This part closes the robot end of a 44 mm air cylinder in the wrist half of a robot tool changer; 300 are needed a year. It lies on the floor of a 65 mm recess, 6.3 mm deep, which has six M4 threads on a 54 mm circle and, round the bore, a step 48 mm across and 1.15 mm deep for a 45 x 1.5 mm O-ring. Measured from that floor, the piston must stop 3.2 mm below it, where the unlocking air presses it on with up to 925 N, air at up to 0.7 MPa enters through a 2.5 mm hole centred 3.4 mm below it, and a 12 mm spring ends 3.3 mm above it with 93 N, while the robot's flat flange covers the recess and may bear only on the housing.

Everything but the screw holes is round, so I turn it from 6061-T6 bar, drill it and anodise it. At 6 mm thick it stays 0.3 mm under the robot's flange. The 64.6 mm outside centres it in the recess to within 0.2 mm, and a 43.9 mm spigot closes the O-ring's step on the inside. The spigot is 2 mm long and so ends just clear of the air hole.

A 20 mm boss, 1.2 mm high, stops the piston and keeps a gap open round it, so air reaches about four fifths of the piston at once. The spring sits in a 12.5 mm pocket that leaves a 2.7 mm floor. Even if the whole cover were that thin, 0.7 MPa over a 27 mm radius would give 1.24 × 0.7 × 27² / 2.7² = 87 MPa. The unlocked piston bends it more: its 925 N, spread over the boss's 10 mm radius, would give 3 × 925 × 2.3 / (2π × 2.7²) = 139 MPa, where 2.3 is the plate factor for a 10 mm patch within 27 mm. Both are well below the alloy's yield of about 240 MPa.

Air and spring load the screws with (1,267 + 93) / 6 = 227 N each. Their heads sink into 4.2 mm counterbores.

The part in FreeCAD (millimetres):

```python
"""Cover. z = 0 is the face that lies on the recess's floor, and +z points to the robot.

MASTER_H, COVER_Z, PISTON_TOP and SPRING_HEAD_Z count from the housing's tool-side face, 29.7 mm below that floor.
"""

from math import cos, radians, sin
import FreeCAD as App
import Part
from FreeCAD import Vector

MASTER_H = 36
EDGE = 0.5
LEAD = 0.3
M4_CLEAR, M4_CBORE_D, M4_CBORE_H = 4.5, 8, 4.2
COVER_D = 64.6
COVER_H = 6
COVER_SUNK = 0.3
COVER_PCD = 54
COVER_SCREWS = 6
SPIGOT_D, SPIGOT_H, BUMPER_D, BUMPER_H = 43.9, 2, 20, 1.2
COVER_Z = MASTER_H - COVER_SUNK - COVER_H
PISTON_TOP = COVER_Z - SPIGOT_H - BUMPER_H
SPRING_POCKET_D = 12.5
SPRING_HEAD_Z = 33


def polar(r, angle, z=0):
    return Vector(r * cos(radians(angle)), r * sin(radians(angle)), z)


def half_section(points):
    """Half the section of a round piece, as (radius, z)."""
    corners = [Vector(x, 0, z) for x, z in points]
    return Part.Face(Part.makePolygon(corners + corners[:1]))


COVER_ANGLES = [k * 360 / COVER_SCREWS for k in range(COVER_SCREWS)]

r, spigot, foot = COVER_D / 2, SPIGOT_D / 2, -SPIGOT_H - BUMPER_H
pocket, depth = SPRING_POCKET_D / 2, SPRING_HEAD_Z - PISTON_TOP
sink = pocket + EDGE  # radius and height of the 90 degree countersink, whose tip passes the pocket's floor
section = half_section([
    (0, COVER_H), (r - LEAD, COVER_H), (r, COVER_H - LEAD), (r, LEAD), (r - LEAD, 0), (spigot, 0),
    (spigot, LEAD - SPIGOT_H), (spigot - LEAD, -SPIGOT_H), (BUMPER_D / 2, -SPIGOT_H), (BUMPER_D / 2, foot),
    (sink, foot), (pocket, foot + EDGE), (pocket, foot + depth), (sink - depth, foot + depth), (0, foot + sink)])
cover = section.revolve(Vector(0, 0, 0), Vector(0, 0, 1), 360)

holes = []
for angle in COVER_ANGLES:
    holes.append(Part.makeCylinder(M4_CLEAR / 2, COVER_H, polar(COVER_PCD / 2, angle)))
    holes.append(Part.makeCylinder(M4_CBORE_D / 2, M4_CBORE_H, polar(COVER_PCD / 2, angle, COVER_H - M4_CBORE_H)))

result = cover.cut(holes)
Part.show(result)
```
